- Joins fourteen motor magnets to the shaft of a robot joint and closes their magnetic circuit. 2,500 rpm, 0.66 N m peak, frequent reversals, so low inertia helps.
- Datum z = 0: the magnets' rear ends. They are arcs of inside diameter 19, outside 22, length 12.25, with about 1 T at their surface.
- Shaft: hollow (bore 3), seat 7.02 js5 from z 11.5 to 16, then a cone that widens to 8 at z 16.5. The hub goes on from the rear.
- A bearing starts at z 16.5 and must not be touched.
- A fixed bearing support, 14.6 across, reaches in from the rear to z 3.
- From z 15.8 forward, the hub turns inside a 12.2 bore.
- Dry, warm surroundings; 1,000 a year.

Magnetic steel is needed behind the magnets, and free-cutting 11SMnPb30 serves and turns easily. Magnet seat and bore are cut in one chucking, so the magnets run true. Blackening protects it.

The hub is a cup, open to the rear. Its 16.2 bore clears the fixed support by 0.8 and leaves a 1.38 wall. Half a pole's flux, about 2.3 mm at 1 T, passes through that wall at roughly 1.7 T, so it should be no thinner. Running the cup on to 11.5 deep, well past the support, saves about 11 g.

A lip 20.5 across stops the magnets at the front. The seat is 18.96, for a thin film of adhesive.

The 7 mm bore grips by at least 0.0125 mm. That gives about 80 MPa: 80 × π × 7 × 4.5 × 0.1 × 3.5 mm = 2.8 N m, four times the peak. The chamfered front end stops on the shaft's cone, 0.2 short of the bearing.

The model, in CadQuery:

```python
"""Rotor hub. Back iron of the magnets; the rear bearing nests in its cup"""

import cadquery as cq

EDGE = 0.2                                   # broken edges and seams
LEAD = 0.3                                   # lead-in of seats and spigots
BOND = 0.04                                  # room for adhesive in a round seat
MIDDLE_BEARING = (8, 14, 4, 9.4, 12.2)       # MR148-2RS
GEARS_AT = 47.8                              # the rear carrier's face
END_PLAY = 0.1
SHIM_T = 0.3
REAR_DISC_AT = GEARS_AT + END_PLAY
MIDDLE_BEARING_AT = REAR_DISC_AT - SHIM_T - END_PLAY - MIDDLE_BEARING[2]
STATOR_BORE = 22.6
STATOR_AT = 27
LAMINATION_T, LAMINATION_N = 0.35, 35
MAGNET_T = 1.5
AIR_GAP = 0.3
HUB_BORE, HUB_CUP_D, HUB_CUP_L, HUB_BOSS_D = 7, 16.2, 11.5, 10
HUB_LIP_D, HUB_LIP_T = 20.5, 0.8             # the magnets are bonded against it
STACK_L = LAMINATION_N * LAMINATION_T
ROTOR_D = STATOR_BORE - 2 * AIR_GAP
HUB_D = ROTOR_D - 2 * MAGNET_T
HUB_L = MIDDLE_BEARING_AT - 2 * END_PLAY - STATOR_AT

hub = (
    cq.Workplane("XY")
    .circle((HUB_D - BOND) / 2).extrude(STACK_L)
    .faces("<Z").edges().chamfer(EDGE)
    .faces(">Z").workplane().circle(HUB_LIP_D / 2).extrude(HUB_LIP_T)
    .faces(">Z").edges().chamfer(EDGE)
    .faces(">Z").workplane().circle(HUB_BOSS_D / 2).extrude(HUB_L - STACK_L - HUB_LIP_T)
    .faces(">Z").workplane().hole(HUB_BORE)
    .faces(">Z").edges().chamfer(LEAD)
    .faces("<Z").workplane().circle(HUB_CUP_D / 2).cutBlind(-HUB_CUP_L)
)

result = hub
```
